- A finger grip at the rear of a fog nozzle's twisting sleeve, behind its rubber cover.
- Datum: the sleeve's rear face. The ring sits on a 101.3 mm diameter, 14 mm long, up to a step of 105 mm.
- An M8 set screw stands radially in the sleeve, 7 mm in front of the datum. Its outer end is 54 mm from the axis. It must stay reachable.
- Behind the datum is a fixed collar, 104 mm across and 2 mm thick, which the sleeve touches at one end of its travel.
- Turned by wet gloves; no load but the hand's.
- Outdoors, in sun and spray.
- 1,000 a year.

The load is only a hand's twist, while the ribs would be slow to mill, so the ring is moulded in glass-filled nylon, black against the sun. The wall is 3 mm or so between the ribs and up to 4.5 mm at them, where it may sink a little, which does a grip no harm. The faces lean 0.7° so that it leaves the mould.

The 102 mm bore slips over the seat with 0.35 mm a side, which allows for the moulding's spread. An 8.2 mm hole lies over the set screw. The screw's end stands in the ring's wall, so it keys the ring against turning and sliding, and a hexagon key still reaches it. No glue or further screw is needed.

Thirty ribs, 6 mm wide with rounded corners, stand 1.5 mm proud for the fingers. A thin tab, 1.4 mm thick, reaches 4.5 mm back over the fixed collar and clears it by 0.6 mm when the ring is centred. The ring can shift 0.35 mm on its seat, which leaves 0.25 mm with the ring hard over. A tab of 1.7 mm, thicker on the inside, would be 0.05 mm short of room and could rub on the collar.

CAD program (CadQuery, mm):

```python
"""Ribbed ring."""

from math import cos, radians, sin, tan
import cadquery as cq

RING_TURN = -11
SKIRT_END = 56
RING_BORE, RING_D, RING_L, RING_RIBS, TAB_W, TAB_L, TAB_T, STOP_SCREW = 102, 110, 14, 30, 19, 4.5, 1.4, 63
STOP_HOLE = 8.2


def ring_moulding():
    bore, r, lean, half = RING_BORE / 2, RING_D / 2, RING_L * tan(radians(0.7)), (TAB_W - TAB_T) / RING_D
    ring = (
        cq.Workplane("XZ")
        .polyline([(bore, 0), (r - 1, 0), (r - 1 - lean, RING_L), (bore + lean, RING_L)])
        .close()
        .revolve(360, (0, 0), (0, 1))
    )

    rib_outlines = (
        cq.Sketch()
        .parray(r - 1, 0, 360, RING_RIBS)
        .rect(3, 6)
        .reset()
        .vertices()
        .fillet(1.2)
    )
    ribs = cq.Workplane("XY").placeSketch(rib_outlines).extrude(RING_L, taper=0.7)

    # The tab is a slot along an arc, with round ends, lofted to an end that is smaller by 1° of draft
    middle, c, s = r - 1 - TAB_T / 2, cos(half), sin(half)
    tab = cq.Workplane("XY").transformed(rotate=(0, 0, RING_TURN))
    for z, w in (0, TAB_T / 2), (-TAB_L, TAB_T / 2 - TAB_L * tan(radians(1))):
        outer, inner = middle + w, middle - w
        tip_x, tip_y = middle * c - w * s, middle * s + w * c
        tab = (
            tab.workplane(offset=z)
            .moveTo(outer * c, -outer * s)
            .threePointArc((outer, 0), (outer * c, outer * s))
            .threePointArc((tip_x, tip_y), (inner * c, inner * s))
            .threePointArc((inner, 0), (inner * c, -inner * s))
            .threePointArc((tip_x, -tip_y), (outer * c, -outer * s))
            .close()
        )
    return ring.union(ribs).union(tab.loft(ruled=True))


stop_hole = (
    cq.Workplane("YZ", origin=(0, 0, STOP_SCREW - SKIRT_END))
    .circle(STOP_HOLE / 2)
    .extrude(-RING_D)
)

result = ring_moulding().cut(stop_hole)
```
